At each end of a 4.5 m aluminium beam a welded steel bracket takes over. This plate is the bracket's face, bolted to the beam's 20 mm flange.

Datum: the lower bolt on the rail's side; x across, z up. The flange has M12 threads at (0, 0), (81, 0), (0, 131) and (81, 131). A cable bush of 34 mm passes at (60, 98). On the flange's far side a rubber buffer at (60, 178), 40 mm across, takes 0.9 kN from the carriage, and your plate should back it.

Behind, the bracket's plates are welded on: a tall side with its outer face at x = 110, a floor with its underside at z = 16, a sloping lid that starts at z = 44, and a low side with its outer face at x = −67.

Worst load: 1.8 kN m sideways, when the far wheel drags in soil, together with 0.8 kN m from the beam's weight. Outdoors, six a year.

Sideways bending governs. The rail-side bolts pull against the far edge, 110 mm away: 1.8 kN m / 0.11 m = 16 kN, and the beam's weight adds about 2 kN on each lower bolt. The upper bolt there has no web near it, so I count on the lower one, 16 mm under the floor plate. An M12 carries that. Over a 60 mm strip the plate bends to about 200 MPa at 12 mm thick, which S235 takes; 10 mm would pass 235 MPa.

The outline follows what it has to reach. It runs from x = −67 to 110, so both side plates land on it, and 22 mm below the lower bolts. Only the part behind the buffer rises to z = 198; on the rail's side it stops at 160. The lower corner beyond the first bolt is cut off.

Four 13.5 mm bolt holes and the 34 mm bush hole are laser-cut with the outline, so no drilling is left.

The part in build123d (millimetres):

```python
"""End plate. The brief's datum, the lower bolt on the rail's side, lies at x = -25, y = 592 here; the brief's z is y, and the thickness runs along z."""

from collections import namedtuple
from math import acos, radians, sin, tan
from build123d import *

Z = Vector(0, 0, 1)
CUT = Mode.SUBTRACT
CLEAR = {3: 3.4, 4: 4.5, 5: 5.5, 6: 6.6, 8: 9, 10: 11, 12: 13.5}
SINK = 2.24  # an ISO 10642 head's diameter over its thread's
DRILL_POINT = 118
LEAD_IN = 0.3
Holes = namedtuple("Holes", "kind d depth spots along blind pitch")


def plain(d, depth, spots, along=-Z, blind=False):
    return Holes("plain", d, depth, spots, along, blind, None)


def clear(m, depth, spots, along=-Z):
    return Holes("plain", CLEAR[m], depth, spots, along, False, None)


def level(points, z):
    return [(a, b, z) for a, b in points]


def grid(across, along):
    return [(a, b) for a in across for b in along]


END_T = 12
BRACKET_X0 = -92
BRACKET_X1 = 85
BRACKET_LOW = 608
END_LOW = 570
END_TOP = 790
HARNESS_AT = (35, 690)
HARNESS_D = 34
BEAM_Z = 645
END_BOLTS = [(x, BEAM_Z + z) for x, z in grid((-25, 56), (-53, 78))]
END_PLATE_HOLES = [clear(12, END_T, level(END_BOLTS, END_T)), plain(HARNESS_D, END_T, [(*HARNESS_AT, END_T)])]


def rounded_corner(before, corner, after, r):
    """Start, middle and end of the arc that rounds a corner."""
    a, b = (Vector(*before[:2]) - corner).normalized(), (Vector(*after[:2]) - corner).normalized()
    half = acos(a.dot(b)) / 2
    return corner + a * r / tan(half), corner + (a + b).normalized() * (r / sin(half) - r), corner + b * r / tan(half)


def outline(points, plane=Plane.XY):
    """A closed shape through (x, y), or (x, y, corner radius)."""
    corners = [rounded_corner(points[k - 1], Vector(*p[:2]), points[(k + 1) % len(points)], p[2]) if len(p) > 2 else [Vector(*p)] for k, p in enumerate(points)]
    with BuildSketch(plane) as shape:
        with BuildLine():
            for last, corner in zip(corners[-1:] + corners, corners):
                if (corner[0] - last[-1]).length > 1e-6:
                    Line(last[-1], corner[0])
                if len(corner) > 1:
                    ThreePointArc(*corner)
        make_face()
    return shape.sketch


def drilled(h):
    """The drill's diameter, and how deep its full diameter goes."""
    if h.kind == "tap":
        return round((h.d - h.pitch + 0.001) * 10) / 10, h.depth + 3 * h.pitch * h.blind
    if h.kind == "ream":
        return h.d - (0.2 if h.d < 13 else 0.3), h.depth + 0.5 * h.blind
    return CLEAR[h.d] if h.kind == "sunk" else h.d, h.depth


def drill(holes):
    """Drilled, reamed, tapped and countersunk holes; threads stand at their major diameter."""
    for h in holes:
        core, deep = drilled(h)
        r = core / 2 if h.kind == "sunk" else h.d / 2
        wall = [(0, 0), (SINK * h.d / 2, 0), (r, r - SINK * h.d / 2)] if h.kind == "sunk" else [(0, 0), (r, 0)]
        if h.kind == "ream":
            wall = [(0, 0), (r + LEAD_IN, 0), (r, -LEAD_IN)]
        wall.append((r, -h.depth))
        if h.blind and deep > h.depth:
            wall += [(core / 2, -h.depth), (core / 2, -deep)]
        wall.append((0, -deep - h.blind * core / 2 / tan(radians(DRILL_POINT / 2))))
        tool = Solid.revolve(outline(wall, Plane.XZ).face(), 360, Axis.Z)
        with Locations(*(Plane(spot, z_dir=-h.along) for spot in h.spots)):
            add(tool, mode=CUT)


def end_outline():
    return outline([(BRACKET_X0, BRACKET_LOW - 8, 5), (-45, END_LOW, 10), (BRACKET_X1, END_LOW, 5), (BRACKET_X1, END_TOP, 5), (10, END_TOP, 5), (-15, 752, 10), (BRACKET_X0, 752, 8)])


shape = end_outline()
t = END_T
holes = END_PLATE_HOLES

with BuildPart() as p:
    extrude(shape, t, dir=Z)
    drill(holes)

result = p.part
```
